One of two opposite-handed torsion springs that shut the jaw of a pedal binding. Datum: the jaw's pivot axis and the middle of the jaw; x forward, z up, in mm.
- Sleeve on the pivot: 7.4 dia. Room along it: from the middle to 9.7; the other spring fills the other half.
- Frame: a fixed pad faces down at z 6.1, x 5.9 to 7.4, within 3.4 of the middle.
- Nut plate: its rear face, 4.6 behind the pivot and leaning back 10°, takes the push 10.1 from the pivot, between 7.4 and 9.1 from the middle.
- Torque on the plate, jaw shut: about 630 Nmm at the lightest setting and 1,460 Nmm after the plate has moved back 12°.
- The jaw then opens 12.5° further, many thousands of times.
- Wet and muddy.
- 20,000 a year.

From 630 to 1,460 Nmm in 12 degrees is a rate of 70 Nmm a degree, in less than 10 mm of length. Square wire packs the most stiffness into that, so I coil 2.2 mm square SiCr wire, zinc finished, in three turns on a mean diameter of 10 mm. The zinc must be a flake coating: electroplating would charge wire this strong with hydrogen, and it could snap under its preload.

The program draws the spring in its free shape. Coiled to the shape that it has when fitted at the lightest setting, it would give no torque there, and only 630 Nmm at the firmest. So the free shape has the nut plate's leg 12 degrees further forward, with 1,078 degrees of coil instead of 1,090, on the same 10 mm. Of the 12 degrees, 9 give the 630 Nmm and 3 take up the coil's play on the sleeve.

With the jaw fully open at the firmest setting the torque is 70 x 33.4 = 2,340 Nmm. Divided by 1.77 mm³ that is about 1,320 MPa, two thirds of the wire's 1,970.

Load winds the coil up, which suits the wire, but the coil shrinks. About 36 degrees in 1,078 takes 0.33 mm off the 7.8 mm inside diameter, so it only just clears the 7.4 mm sleeve. The free turns are drawn 0.23 mm apart so that they don't rub. But coiling swells the inner edge of square wire by about 0.14 mm, which leaves 0.09 mm there, and winding up takes nearly all of that. So the wire must be rolled 0.14 mm narrower on its inner side, to come out square; the model still has plain square wire.

One leg runs straight forward under the frame's pad. The other leaves backward and bends up with a 4.4 mm radius, twice the wire, to lie flat on the nut plate. CNC coiling makes it in one pass.

CAD program (CadQuery, mm):

```python
"""Inboard spring, drawn in its free shape; fitted at the lightest setting, the nut plate's leg stands 12 degrees further back. Torsion spring about y. The nut plate's leg leaves the top of the coil backward and is bent up; the frame's leg leaves it forward."""

import cadquery as cq

TILT = 10  # of the nut plate
PRELOAD = 12  # degrees wound up when fitted; 3 of them take up the coil's play on the sleeve
WIRE, COIL_R, COIL_PITCH, COIL_Y = 2.2, 5, 2.43, 1.25  # square SiCr spring wire, 1970 MPa; the pitch is 2.4 when fitted
NUT_LEG_X, NUT_LEG, LEG_BEND_R, FRAME_LEG = -5.7, 11.8, 4.4, 7.3
COIL_ANGLE = 3 * 360 + TILT - PRELOAD
COIL_RISE = COIL_PITCH * COIL_ANGLE / 360
hand = 1

start = (0, hand * (COIL_Y + COIL_RISE), 0)
helix = cq.Wire.makeHelix(COIL_PITCH, COIL_RISE, COIL_R, lefthand=hand > 0).moved(
    cq.Location(cq.Plane(start, (0, 0, 1), (0, -hand, 0)))
)
leg = (
    cq.Workplane("XZ", origin=start)
    .moveTo(0, COIL_R)
    .lineTo(NUT_LEG_X + LEG_BEND_R, COIL_R)
    .tangentArcPoint((-LEG_BEND_R, LEG_BEND_R))
    .lineTo(NUT_LEG_X, NUT_LEG)
)
wire_origin = (0, start[1], COIL_R)

coil = (
    cq.Workplane("YZ", origin=wire_origin)
    .rect(WIRE, WIRE)
    .sweep(helix, isFrenet=True)
    .rotate((0, 0, 0), (0, 1, 0), PRELOAD - TILT)
)
nut_leg = (
    cq.Workplane("YZ", origin=wire_origin)
    .rect(WIRE, WIRE)
    .sweep(leg)
    .rotate((0, 0, 0), (0, 1, 0), PRELOAD - TILT)
)
coil_end = coil.faces("%PLANE").faces(cq.NearestToPointSelector((0, hand * COIL_Y, COIL_R))).val()
frame_leg = cq.Solid.extrudeLinear(coil_end, cq.Vector(FRAME_LEG, 0, 0))

result = coil.union(cq.Workplane(obj=frame_leg)).union(nut_leg)
```
